All three hand feeds of a bench-top tool grinder use the same handwheel, 900 a year, turned with up to 30 N on a revolving handle 52 mm from the axis, in abrasive grinding dust. Measured forward from its back face, the wheel holds a steel hub bush of 24 mm diameter from 0 to 22 mm, with two flats 20 mm apart between 6 and 16 mm, and a threaded brass insert of 9 x 11 mm for the handle, whose open end lies at 31 mm and needs a flat seat of 14 mm diameter. A dial up to 100 mm across may turn 0.5 mm behind the back face, a 20 mm washer and a nut clamp the front end of the bush, and a flat trim ring, 46.5 mm inside and 71 mm outside, lies on the front at 19 mm.

Nine hundred like wheels a year pay for a mould, so the wheel is bakelite, compression moulded over the bush and the insert in one two-part mould. The hand's torque is 30 N x 52 mm = 1.56 N m. The bakelite fills the flats of the bush, so the joint doesn't depend on grip on a smooth round.

The hub has 10 mm of wall round the bush and ends 0.5 mm short of its front end. A dished web, about 3.7 mm at its thinnest, carries the 125 mm rim forward. The rim's back lies 17.5 mm in front of the dial, which leaves room for fingers.

The flat top of the rim begins at about 48 mm radius, and the insert reaches in to 47.5 mm. A round boss therefore widens the rim there and leaves 6 mm of bakelite on that side. The outside narrows both ways from the rim's rear edge, so the mould opens freely.

CAD program (CadQuery, mm):

```python
"""Handwheel."""

import cadquery as cq

HANDWHEEL_D, HANDWHEEL_H, GRIP_R, BUSH_D, DIAL_SEAT, BUSH_L = 125, 31, 52, 24, 10, 32
BUSH_FLATS, BUSH_FLATS_Z = 20, (16, 26)  # they key the bush in the moulding
GRIP_INSERT = (9, 11)


def outline(points):
    """A closed sketch through (u, v), or (u, v, corner radius)."""
    corners = [point[:2] for point in points]
    sketch = cq.Sketch().polygon([*corners, corners[0]])
    for u, v, radius in (point for point in points if len(point) == 3):
        sketch = sketch.reset().vertices(cq.selectors.NearestToPointSelector((u, v, 0))).fillet(radius)
    return sketch.reset()


r, top = HANDWHEEL_D / 2, HANDWHEEL_H
profile = outline([
    (BUSH_D / 2, 0), (22, 0), (22.5, 6, 3), (42, 17, 6), (r, 17, 2), (r - 0.3, top, 3), (47, top, 2), (43, 21, 3), (37, 19),
    (23, 19), (22, BUSH_L - DIAL_SEAT - 0.5, 1), (BUSH_D / 2, BUSH_L - DIAL_SEAT - 0.5),
])
wheel = cq.Workplane("XZ").placeSketch(profile).revolve(360, (0, 0, 0), (0, 1, 0))

grip_boss = cq.Solid.makeCone(10.5, 9.5, top - 18, cq.Vector(GRIP_R - 1, 0, 18), cq.Vector(0, 0, 1))
wheel = wheel.union(cq.Workplane(obj=grip_boss))

insert_d, insert_depth = GRIP_INSERT
wheel = wheel.cut(cq.Workplane("XY", origin=(GRIP_R, 0, top)).circle(insert_d / 2).extrude(-insert_depth))

flat_depth = BUSH_D / 2 + 1 - BUSH_FLATS / 2
flats = (
    cq.Workplane("XY", origin=(0, 0, BUSH_FLATS_Z[0] - DIAL_SEAT))
    .rarray(1, BUSH_FLATS + flat_depth, 1, 2)
    .box(BUSH_D, flat_depth, BUSH_FLATS_Z[1] - BUSH_FLATS_Z[0], centered=(True, True, False))
)
wheel = wheel.union(flats)

result = wheel
```
